This screw closes the pivot of a folding knife and sets how freely the blade swings, so an owner will turn it now and then with a pocket key. Its head seats in an 8 mm recess, 1.2 mm deep, in a steel cover with a 5.1 mm hole; measured down from that seat, a 1.8 mm spring wire sweeps past beside the axis between 0.8 and 2.6 mm, and the barrel it screws into starts at 2.7 mm, with an M3 × 0.5 thread 5.5 mm deep. It is exposed to rain and sweat, must not stand proud of the cover, and is needed 30,000 times a year.

Stainless 304 suits the damp and cold heading, which at 30,000 a year forms head and socket in two blows; the thread is then rolled.

The head is 7.7 mm across and 1.2 mm high, so it fills the recess and ends flush. Its edge has a 0.5 mm chamfer. A T10 six-lobe socket, 1.4 mm deep, gives the key a good hold in so low a head; it runs 0.2 mm into the pilot below.

The pilot is 5 mm in diameter and centres the cover in its 5.1 mm hole. It is only 0.6 mm long, because the wire passes 0.8 mm below the seat. From there on, only the M3 shank stands in the wire's space.

With 6 mm under the head, 3.3 mm of the shank lies in the barrel. That is a little over one diameter of thread, and it stays clear of the thread's end.

The model, in CadQuery:

```python
"""Pivot screw."""

import cadquery as cq

PIVOT_HEAD_D = 7.7
PIVOT_HEAD_H = 1.2
PIVOT_CHAMFER = 0.5
SOCKET_D, SOCKET_DEPTH = 2.8, 1.4
PIVOT_D = 5
PIVOT_THREAD = 3
PIVOT_SCREW_L = 6
PILOT_L = 0.6


def six_lobes(across):
    return (
        cq.Sketch()
        .circle(across / 2)
        .parray(0.58 * across, 0, 360, 6)
        .circle(0.215 * across, mode="s")
        .reset()
    )


screw = (
    cq.Workplane("XY")
    .circle(PIVOT_HEAD_D / 2)
    .extrude(PIVOT_HEAD_H)
    .faces(">Z")
    .edges()
    .chamfer(PIVOT_CHAMFER)
)
for d, length in (PIVOT_D, PILOT_L), (PIVOT_THREAD, PIVOT_SCREW_L):  # the pilot centres the cover
    screw = screw.union(cq.Workplane("XY").circle(d / 2).extrude(-length))

result = (
    screw.faces(">Z")
    .workplane(origin=(0, 0, PIVOT_HEAD_H))
    .placeSketch(six_lobes(SOCKET_D))
    .cutBlind(-SOCKET_DEPTH)
)
```
